Through this hub a clutch drum drives the gearbox shaft of a scooter, with 10 N m. Heights start at the end that bears on a ball bearing's inner ring, 12 mm bore and 15.8 mm outside.

The shaft enters from that end. Its spline has 22 teeth of module 0.5; the hub's tooth crests lie on 11 mm and its roots on 12.2 mm. The shaft nut clamps the hub at height 20 mm.

The drum's sheet has a 17.1 mm hole. Its inner face sits at height 17.3 mm, and the sheet is 2.7 mm thick there. Drum and hub are joined for good, and the drum's bore is finished afterwards.

Up to height 16.5 mm the hub stands inside a 21 mm bore that turns at a different speed, so the two must never touch. One per clutch, 100,000 a year.

The spline wants a hard, tough steel, and the joint wants one that welds: 16MnCr5 does both. The blank is cold forged with a pilot hole and the spline broached straight through, which takes one stroke. After welding to the drum, the hub is nitrocarburised and its nose ground.

Torque is no problem. About 0.5 mm of tooth height over 18 mm gives 200 mm² on 22 teeth, so 10 N m at 5.8 mm radius presses with about 9 MPa.

The body is 19.5 mm across, 0.75 mm a side inside the turning bore. At the bottom it tapers to a 15.5 mm nose, so that it bears on the inner ring only and not on the bearing's seal. A 12.6 mm entry leads the shaft in, and the other end opens to 13.8 mm.

At the top a 17 mm spigot, 2.7 mm long, fills the drum's hole flush. The step below it is a ledge that sets the drum's height for the weld.

CAD program (CadQuery, mm):

```python
"""Bell hub."""

from math import cos, radians, sin, tan
import cadquery as cq

BALL_W = 6
BALL_Z = 43.5
SHOE_Z = 36.5
LINING_HEIGHT = 1.3
BELL_T = 3
BELL_H = 33
BAND_LAP = 1
SEAT_DEPTH = 0.3
TEETH, SPLINE_MINOR, SPLINE_MAJOR, SPLINE_MOUTH = 22, 11, 12.2, 13.8  # for a gearbox shaft with 22 teeth of module 0.5
HUB_D, HUB_SPIGOT, HUB_NOSE, HUB_ENTRY = 19.5, 17, 15.5, 12.6  # the nose leads the shaft in and bears on the 6901's inner ring
BELL_Z = SHOE_Z + LINING_HEIGHT - BAND_LAP  # the rim, once the bell is put on
HUB_L = BELL_Z + BELL_H - SEAT_DEPTH - BALL_Z - BALL_W


def polar(radius, angle):
    return radius * cos(radians(angle)), radius * sin(radians(angle))


def spline_outline():
    step = 360 / TEETH
    tooth = [(SPLINE_MINOR, -0.38), (SPLINE_MAJOR, -0.12), (SPLINE_MAJOR, 0.12), (SPLINE_MINOR, 0.38)]
    return [polar(d / 2, (k + part) * step) for k in range(TEETH) for d, part in tooth]


def hub_outline():
    """The hub before its spline is cut, from the nose round to the mouth."""
    neck, cone = HUB_L - BELL_T + SEAT_DEPTH, (SPLINE_MOUTH - SPLINE_MINOR) / 2
    return [(SPLINE_MINOR / 2, (HUB_ENTRY - SPLINE_MINOR) / 2), (HUB_ENTRY / 2, 0), (HUB_NOSE / 2, 0), (HUB_D / 2, HUB_D - HUB_NOSE),
            (HUB_D / 2, neck), (HUB_SPIGOT / 2, neck), (HUB_SPIGOT / 2, HUB_L), (SPLINE_MOUTH / 2, HUB_L),
            (SPLINE_MINOR / 2, HUB_L - cone * tan(radians(30)))]


spline = cq.Workplane("XY").polyline(spline_outline()).close().extrude(HUB_L)

hub = (
    cq.Workplane("XZ")
    .polyline(hub_outline())
    .close()
    .revolve(360, (0, 0, 0), (0, 1, 0))
    .cut(spline)
)

result = hub
```
